- Turns the drive of a linear actuator into a stroke, and must hold the load with the motor off.
- Datum: front face of its ball bearing, z rearward. Inner ring: 6 mm bore, 8.5 mm outside, 9 mm wide.
- Behind the ring: a gear with a D-shaped bore, 6.03 mm across with its flat 2.53 mm from the axis, ending at z 32.2. An M5 nut, 2.5 mm high, clamps gear and ring. A cover stands at z 35.7.
- In front: a bronze nut with 12 mm of thread, which travels between z -4.6 and -44.6 over all. At the inner end the first 1.5 mm may run off the thread.
- A hollow rod, bore 10.5 mm, surrounds the screw; its floor comes as near as z -49.6.
- Stall: 860 N push or pull, 0.68 Nm. Working speed 5 mm/s at about 150 rpm.
- Greased. 5,000 a year.

The speeds ask for a lead of 2 mm, and the rod's bore leaves room for 10 mm diameter: Tr10x2. Its lead angle of 4.0° is below the friction angle of a greased thread, about 6°, so it holds by itself.

Stainless 303 turns well and resists rust if moisture gets past the rod. The thread is cut first, then journal and tail, then the flat.

An 8.5 mm collar pushes on the inner ring and on nothing else. Pull goes the other way, through the M5 nut, so the thinnest section is the tail's relief, 3.8 mm across: 860 / 11.3 = 76 MPa. The thread runs 42 mm, from z -6 to -48, and ends 1.6 mm short of the rod's floor at the worst. A relief between thread and collar lets the tool run out.

The flat is 0.5 mm deep and starts 0.5 mm inside the bearing, so the gear's hub can seat on the ring. Centre holes at both ends support the slim bar.

The part in FreeCAD (millimetres):

```python
"""Lead screw."""

from math import pi, radians, tan
import FreeCAD as App
import Part
from FreeCAD import Vector

BEARING_BORE = 6
BEARING_W = 9
INNER_RING = 8.5
LEAD, FLANK = 2, 15
SCREW_D, SCREW_ROOT, SCREW_GROOVE = 10, 7.5, 0.75
STEP_L, RELIEF_L, RELIEF_D, THREAD_L, CENTRE_HOLE = 2.5, 3.5, 7.3, 42, 2
TIP_Z = -STEP_L - RELIEF_L - THREAD_L
GROOVE_Z = TIP_Z - LEAD / 2  # where the groove starts
JOURNAL_L = 30
FLAT_DEPTH = 0.5
FLAT_Z = BEARING_W - 0.5  # the flat ends under the bearing, so that the gear's hub bears on the ring
TAIL_D, TAIL_L, TAIL_RELIEF, TAIL_RELIEF_L = 5, 5.3, 3.8, 1.5  # M5


def turned(*profile):
    """A round body from its (diameter, z) corners."""
    points = [Vector(d / 2, 0, z) for d, z in profile]
    face = Part.Face(Part.makePolygon(points + points[:1]))
    return face.revolve(Vector(0, 0, 0), Vector(0, 0, 1), 360)


def thread_grooves(root_d, open_d, root_w, z, turns):
    """Turns of a right-handed trapezoidal groove that starts on +x at the level z."""
    open_w = root_w + abs(open_d - root_d) * tan(radians(FLANK))
    corners = [(root_d, -root_w), (open_d, -open_w), (open_d, open_w), (root_d, root_w)]
    points = [Vector(d / 2, 0, w / 2) for d, w in corners]
    path = Part.Wire(Part.makeLongHelix(LEAD, turns * LEAD, root_d / 2, 0).Edges)
    sweep = Part.BRepOffsetAPI.MakePipeShell(path)
    sweep.setBiNormalMode(Vector(0, 0, 1))
    sweep.add(Part.makePolygon(points + points[:1]))
    sweep.build()
    sweep.makeSolid()
    return sweep.shape().translated(Vector(0, 0, z))


def screw_profile():
    """Diameter and z from the thread's tip to the M5 tail; z = 0 bears on the inner ring."""
    thread, tail = -STEP_L - RELIEF_L, JOURNAL_L + TAIL_L
    return [(RELIEF_D, TIP_Z), (SCREW_D, TIP_Z + (SCREW_D - RELIEF_D) / 2), (SCREW_D, thread), (RELIEF_D, thread), (RELIEF_D, -STEP_L),
            (INNER_RING, -STEP_L), (INNER_RING, 0), (BEARING_BORE, 0), (BEARING_BORE, JOURNAL_L), (TAIL_RELIEF, JOURNAL_L),
            (TAIL_RELIEF, JOURNAL_L + TAIL_RELIEF_L), (TAIL_D, JOURNAL_L + TAIL_RELIEF_L), (TAIL_D, tail - 0.5), (TAIL_D - 1, tail)]


profile, mouth = screw_profile(), 2 * CENTRE_HOLE * tan(pi / 6)
end = profile[-1][1]
screw = turned((0, TIP_Z + CENTRE_HOLE), (mouth, TIP_Z), *profile, (mouth, end), (0, end - CENTRE_HOLE))
grooves = thread_grooves(SCREW_ROOT, SCREW_D + 0.4, SCREW_GROOVE, GROOVE_Z, THREAD_L // LEAD + 1)
flat = Part.makeBox(
    1, BEARING_BORE, JOURNAL_L - FLAT_Z, Vector(BEARING_BORE / 2 - FLAT_DEPTH, -BEARING_BORE / 2, FLAT_Z)
)

result = screw.cut(grooves).cut(flat)
Part.show(result)
```
